A spray wand tilts between two upright side plates on a drone. Two identical spacers join the side plates to each other and to the base plate below. 300 spacers are needed a year.

- The side plates' inner faces are 55 mm apart and must stay parallel, as they hold the tilt bearings.
- The near side plate has a clearance hole for a long M4 screw, and the far one has the M4 thread. The hole's axis is 6 mm above the base plate.
- The base plate is 4 mm thick, with a 5.5 mm hole midway between the side plates. It lies 9 mm from the M4 axis, measured along the side plates. An M5 × 12 screw comes up through it.
- The two spacers' M5 screws are 47 mm apart and share up to 53 N m of tilting moment.
- Water and vibration.

The spacer sets the distance between two bearing plates, so its length and square ends matter most. It is sawn 1 mm too long from 20 × 12 mm flat bar in 6061-T6, and both ends are then milled square, to 55 ± 0.05 mm, as a saw alone can leave them a tenth or two out. The 12 mm height puts the M4 axis at mid-height, 6 mm above the base.

The long M4 screw passes through a 4.2 mm hole, drilled from both ends so that the drill wanders less over 55 mm. The M5 thread runs through the full height at mid-length. The two holes cross at right angles, 9 mm apart, which leaves 4.4 mm of metal between them.

The tilting moment pulls on one M5 screw with 53 / 0.047 = 1.13 kN. After the 4 mm base plate, 8 mm of the screw is in the thread. Counting half the cylinder as shear area, that is 1,130 / (π × 5 × 8 × 0.5) = 18 MPa, which aluminium bears without an insert.

The part in CadQuery (millimetres):

```python
"""Cheek block: the spacer between the side plates, which stand at its x ends. The origin is its middle, so the base plate's top is at z = -6."""

import cadquery as cq

CHEEK_XS = (-15, 40)
BLOCK_L = 20
BLOCK_H = 12
BLOCK_BOLT_Y = 4.5

BLOCK_W = CHEEK_XS[1] - CHEEK_XS[0]

block = (
    cq.Workplane("XY")
    .box(BLOCK_W, BLOCK_L, BLOCK_H)
    .faces(">Z").workplane(origin=(0, -BLOCK_BOLT_Y, 0))
    .hole(5)
    .faces(">X").workplane(origin=(0, BLOCK_BOLT_Y, 0))
    .hole(4.2, BLOCK_W / 2)
    .faces("<X").workplane(origin=(0, BLOCK_BOLT_Y, 0))
    .hole(4.2, BLOCK_W / 2, clean=False)
)

result = block
```
